Upper case of a bench centrifuge, 10,000 a year. Datum: rotor axis at bench level; y rearward, z up, mm.

- Base: joint z 10, rear radius 70, front reach 105; 2.9 screws at (±42, 28), (±24, −52), seats z 45.
- Drive: hangs on three posts, 5.9 thick, radius 38, at 90/210/330°, tips z 38.8; pull 25 N.
- Rubber cover: 47 hole, edge 2.2 thick, top z 59.2.
- Lid: lands on the arc y/z −110/39, 0/50.5, 80/52.6. Pin 3 × 40 at y 68, z 47; lugs 3.2 wide at x ±8.1, ±15.1; open stop z 45.
- Latch frame: screws (±5, −70.5), z 46.5.
- Front: button 20.5 × 13 at z 27.5; bolt 12 × 2.4, underside z 43.6; plunger (15.5, −79.5), its arm 6.8 wide, turned 25°, ending at (16.2, −88.1).
- Rear, y 75: rocker cut-out 13 × 19.4 at x 9, z 23; plug x −9.5, z 20.1.

Keep a 2 ml spill off the electrics. Wiped with ethanol.

Every neighbour is fixed to this case or passes through it, so I make it one injection-moulded ABS shell with a 2.2 mm wall. The hinge block departs from that: its rear panel is 1.8 to 2.1 mm thick, its cheeks are 3.5 mm and its webs 3.2 mm. Outside slides form the nose openings, the rear panel and the pin holes.

The deck stands at z 59 with a ring recess down to z 57. It holds over 5 ml. The collar round the cover's hole is at 59.2, so an overfull recess runs outward and away from the motor.

Bosses for the case screws hang from the deck to z 45. The rim stops at z 10.5, which leaves a 0.5 mm gap to the base, so the screws clamp on their seats and not on the rim.

The hinge pin presses into 2.98 mm holes in two cheeks and two webs. The webs stand between the lugs and keep the pin's free spans short. A sill at z 45 stops the open lid.

Button and bolt openings leave about 0.2 to 0.35 mm on each side.

The model, in CadQuery:

```python
"""Housing."""

import cadquery as cq
from math import atan2, cos, pi, radians, sin, tan

WALL = 2.2
DRAFT = 0.6
SEAM = 10
REVEAL = 0.5
DECK = 59
FULL_REAR = 0.15
BODY_ROWS = [(SEAM, 70, 105, 0.03), (25, 68, 100, 0.06), (40, 65.5, 95, 0.1), (55, 62.5, 89, 0.12)]
DECK_ROWS = [(35, 63.8, 94.1, 0.09), (41, 62.8, 92, 0.1), (47, 61.6, 89.4, 0.11), (52, 60.4, 86.6, 0.12), (55.5, 59, 83.4, 0.12),
             (58, 56.6, 79, 0.12), (DECK, 53, 73, 0.12)]
LEDGE = [(-110, 39), (0, 50.5), (80, 52.6)]  # y, z on the arc that the lid lands on
RECESS_R, RECESS_Z, COLLAR_Z = 46, 57, 59.2  # the collar stands above the deck, so the recess overflows outward
DECK_HOLE_R = 23.5  # under the motor cover's lip
BLOCK_W, BLOCK_Y, BLOCK_TOP, CHEEK = 41, 75, 51, 3.5
PIN_Y, PIN_Z, PIN_D, PIN_L = 68, 47, 3, 40
CHEEK_HOLE = PIN_D - 0.02
KNUCKLE_R = 3.4
LUG_W = 3.2
LUG_PLAY = 0.3
HEEL = 2
LUG_OUT = BLOCK_W / 2 - CHEEK - LUG_PLAY
WEB_X = LUG_OUT - 1.5 * LUG_W - LUG_PLAY  # a web of the block carries the pin between each pair of lugs
POCKET_Z = PIN_Z - KNUCKLE_R - 0.8
ROCKER_AT = (9, 23)
ROCKER_CUT = (13, 19.4)
SOCKET_X, SOCKET_HOLE = -9.5, 11.5  # passes the grip of a 5.5 x 2.1 barrel plug
BUTTON_Z = 27.5
BUTTON_W = 20.5
BUTTON_H = 13
BOLT_W = 12
BOLT_Z = 43.6
BOLT_T = 2.4
PLAY = 0.25
WINDOW, WINDOW_W, WINDOW_TOP = cq.Location((17.3, -90.4, 0), (0, 0, 25)), 7.6, 48  # square to the rim, y inward
FRAME_Y, FRAME_T, FRAME_TOP, FRAME_DEPTH, TRAVEL = -76.3, 2, 46.5, 17, 3
PLATE_Y = FRAME_Y - TRAVEL - FRAME_T  # front of the plate that ties the bolt to the button
PLUNGER_AT = (15.5, -79.5)
PLUNGER_TOP = 47
MOUNT_R = 38
MOUNT_H = 16
MOUNT_Z = RECESS_Z - WALL - MOUNT_H
MOUNTS = [(MOUNT_R * cos(radians(a)), MOUNT_R * sin(radians(a))) for a in (90, 210, 330)]
BOSS_D = 6
PILOT = 2.4
PILLAR_TOP = 45
CASE_SCREWS = [(-42, 28), (42, 28), (-24, -52), (24, -52)]
FRAME_SCREWS = [(-5, -70.5), (5, -70.5)]
BOARD_Z = 12
BOARD_T = 1.6
SOCKET_Z = BOARD_Z + BOARD_T + 6.5


def egg_points(radius, nose, pointed, count):
    turns = [(sin(t), cos(t)) for t in (2 * pi * k / count for k in range(count))]
    return [(radius * s * (1 + (FULL_REAR * (c > 0) - pointed) * c * c), c * (radius if c > 0 else nose)) for s, c in turns]


def egg(rows):
    """A smooth solid through egg sections."""
    sections = []
    for z, *size in rows:
        points = [cq.Vector(x, y, z) for x, y in egg_points(*size, 16)]
        edge = cq.Edge.makeSpline(points, periodic=True, parameters=list(range(17)))
        sections.append(cq.Wire.assembleEdges([edge]))
    return cq.Solid.makeLoft(sections)


def inset(rows, depth, flat_top=True):
    """The sections of the surface that lies so deep under the given one."""
    leans = [0, *(atan2(a[1] - b[1], b[0] - a[0]) for a, b in zip(rows, rows[2:])), pi / 2 * flat_top]
    return [(z - depth * sin(t), radius - depth * cos(t), nose - depth * cos(t), pointed) for (z, radius, nose, pointed), t in zip(rows, leans)]


def above_ledge(rise=0.0):
    start, middle, end = [(y, z + rise) for y, z in LEDGE]
    return (
        cq.Workplane("YZ")
        .moveTo(*start)
        .threePointArc(middle, end)
        .lineTo(end[0], 150)
        .lineTo(start[0], 150)
        .close()
        .extrude(110, both=True)
    )


def post(x, y, z, d, height, draft=DRAFT):
    """A drafted round with the diameter d at its free end z; it widens over height."""
    return cq.Solid.makeCone(d / 2, d / 2 + height * tan(radians(draft)), height, cq.Vector(x, y, z))


def bar(x, y, z, width, length, height, draft=DRAFT):
    """A drafted bar, width by length at its end z; it widens over height, upward or downward."""
    growth = 2 * abs(height) * tan(radians(draft))
    return (
        cq.Workplane("XY", origin=(x, y, z))
        .rect(width, length)
        .workplane(offset=height)
        .rect(width + growth, length + growth)
        .loft(ruled=True)
    )


def pilots(spots, mouth, bottom):
    return [post(x, y, mouth, PILOT, bottom - mouth, -DRAFT) for x, y in spots]


def hull(depth):
    """Body and raised deck as one solid, so deep under the housing's skin."""
    body = cq.Workplane(obj=egg(inset(BODY_ROWS, depth, flat_top=False))).cut(above_ledge(-depth))
    if not depth:
        body = body.faces("%CYLINDER").edges().fillet(0.7)
    recess = (  # ring recess
        cq.Workplane("XZ", origin=(0, 0, RECESS_Z - depth))
        .polyline([(0, 0), (RECESS_R - 1.6 + depth / 2, 0), (RECESS_R + 2.4 + depth / 2, 5), (0, 5)])
        .close()
        .revolve(360, (0, 0, 0), (0, 1, 0))
        .faces("<Z").edges("%CIRCLE").fillet(2 + depth)
    )
    collar = (
        cq.Workplane("XZ", origin=(0, 0, RECESS_Z - depth))
        .polyline([(0, COLLAR_Z - RECESS_Z), (27, COLLAR_Z - RECESS_Z), (33, 0), (33, -1), (0, -1)])
        .close()
        .revolve(360, (0, 0, 0), (0, 1, 0))
        .faces(">Z").edges("%CIRCLE").fillet(8)
    )
    return body.union(egg(inset(DECK_ROWS, depth))).cut(recess).union(collar)


def front_openings():
    """Button hole and bolt slot."""
    button = (
        cq.Workplane("XZ", origin=(0, -90, BUTTON_Z))
        .ellipse(BUTTON_W / 2 + PLAY, BUTTON_H / 2 + PLAY)
        .extrude(60)
    )
    bolt = (
        cq.Workplane("XZ", origin=(0, -86, BOLT_Z + BOLT_T / 2))
        .rect(BOLT_W + 2 * PLAY, BOLT_T + 0.4)
        .extrude(64)
        .edges("|Y").fillet(0.4)
    )
    return button.union(bolt)


def window_opening():
    """The plunger's window, which runs on down through the ledge."""
    return cq.Workplane(obj=bar(0, 1.6 + 7.5 / 2, WINDOW_TOP, WINDOW_W, 7.5, -11).val().moved(WINDOW))


def rear_openings():
    """Cut-out for the rocker switch and hole for the DC plug."""
    return (
        cq.Workplane("XZ", origin=(0, BLOCK_Y - 3, 0))
        .moveTo(*ROCKER_AT).rect(*ROCKER_CUT)
        .moveTo(SOCKET_X, SOCKET_Z).circle(SOCKET_HOLE / 2)
        .extrude(-50)
    )


def pin_holes():
    """The countersunk holes for the hinge pin, each through one cheek and its web."""
    return (
        cq.Workplane("XY", origin=(0, PIN_Y, PIN_Z))
        .polyline([(WEB_X - LUG_W, 0), (WEB_X - LUG_W, CHEEK_HOLE / 2), (PIN_L / 2 - 0.3, CHEEK_HOLE / 2), (PIN_L / 2 + 0.7, CHEEK_HOLE / 2 + 1),
                   (100, CHEEK_HOLE / 2 + 1), (100, 0)])
        .close()
        .revolve(360, (0, 0, 0), (1, 0, 0))
        .mirror("YZ", union=True)
    )


def make_block():
    """Hinge block; the sill behind its pocket stops the open lid."""
    foot = (BLOCK_W + 0.8) / 2
    top = foot - (BLOCK_TOP - SEAM) * tan(radians(DRAFT))
    block = (
        cq.Workplane("XZ", origin=(0, BLOCK_Y, 0))
        .polyline([(-foot, SEAM), (foot, SEAM), (top, BLOCK_TOP), (-top, BLOCK_TOP)])
        .close()
        .extrude(20)
        .faces(">Y").edges("not <Z").fillet(0.8)
    )
    for z, rear in ((POCKET_Z, PIN_Y + KNUCKLE_R + 0.7), (PIN_Z - HEEL, BLOCK_Y + 5)):
        block = block.cut(bar(0, rear - 15, z, BLOCK_W - 2 * CHEEK + 2 * (z - PIN_Z) * tan(radians(DRAFT)), 30, 10))
    for x in (-WEB_X, WEB_X):
        web = bar(x, PIN_Y + KNUCKLE_R + 0.9 - 8, POCKET_Z, LUG_W, 16, PIN_Z + KNUCKLE_R - POCKET_Z, -DRAFT)
        block = block.union(web.faces(">Z").edges(">Y").fillet(KNUCKLE_R))
    return block


def make_ribs():
    # ribs that keep the latch frame from tipping
    ribs = bar(0, FRAME_Y + FRAME_DEPTH - 1.2, FRAME_TOP, 24, 1.2, 13)
    for x, y in FRAME_SCREWS:
        ribs = ribs.union(bar(x, y + 5, FRAME_TOP, 1.2, 10, 13))
    for x, y in CASE_SCREWS:
        ribs = ribs.union(post(x, y, PILLAR_TOP, BOSS_D, 14))
    for x, y in FRAME_SCREWS:
        ribs = ribs.union(post(x, y, FRAME_TOP, BOSS_D, 13))
    for x, y in MOUNTS:
        ribs = ribs.union(post(x, y, MOUNT_Z, BOSS_D - 0.1, MOUNT_H + 2))
    ribs = ribs.union(post(*PLUNGER_AT, PLUNGER_TOP, 2, 12))  # the plunger's upper stop
    for side in (-1, 1):  # guides of the bolt, and the button's outer stop
        ribs = ribs.union(bar(side * (BOLT_W + 2.2) / 2, PLATE_Y - 10.1, BUTTON_Z + 9, 1.1, 20, 22))
    return ribs.intersect(hull(WALL / 2))


def make_housing():
    housing = hull(0).union(make_block()).cut(hull(WALL))
    # the block is hollow, and open to the inside
    housing = housing.cut(bar(0, BLOCK_Y - 1.8 - 11, SEAM, BLOCK_W + 0.8 - 2 * WALL, 22, POCKET_Z - WALL - SEAM, -DRAFT))
    housing = housing.cut(cq.Workplane("XY").box(300, 300, SEAM + REVEAL, centered=(True, True, False)))
    housing = housing.cut(front_openings()).cut(window_opening()).cut(rear_openings())
    housing = housing.union(make_ribs())
    housing = housing.cut(cq.Workplane("XY").circle(DECK_HOLE_R).extrude(COLLAR_Z + 1))
    housing = housing.cut(pin_holes())
    for pilot in (pilots(CASE_SCREWS, PILLAR_TOP, DECK - 2.6) + pilots(FRAME_SCREWS, FRAME_TOP, DECK - 2.6)
                  + pilots(MOUNTS, MOUNT_Z, RECESS_Z - 1.8)):
        housing = housing.cut(pilot)
    return housing


result = make_housing()
```
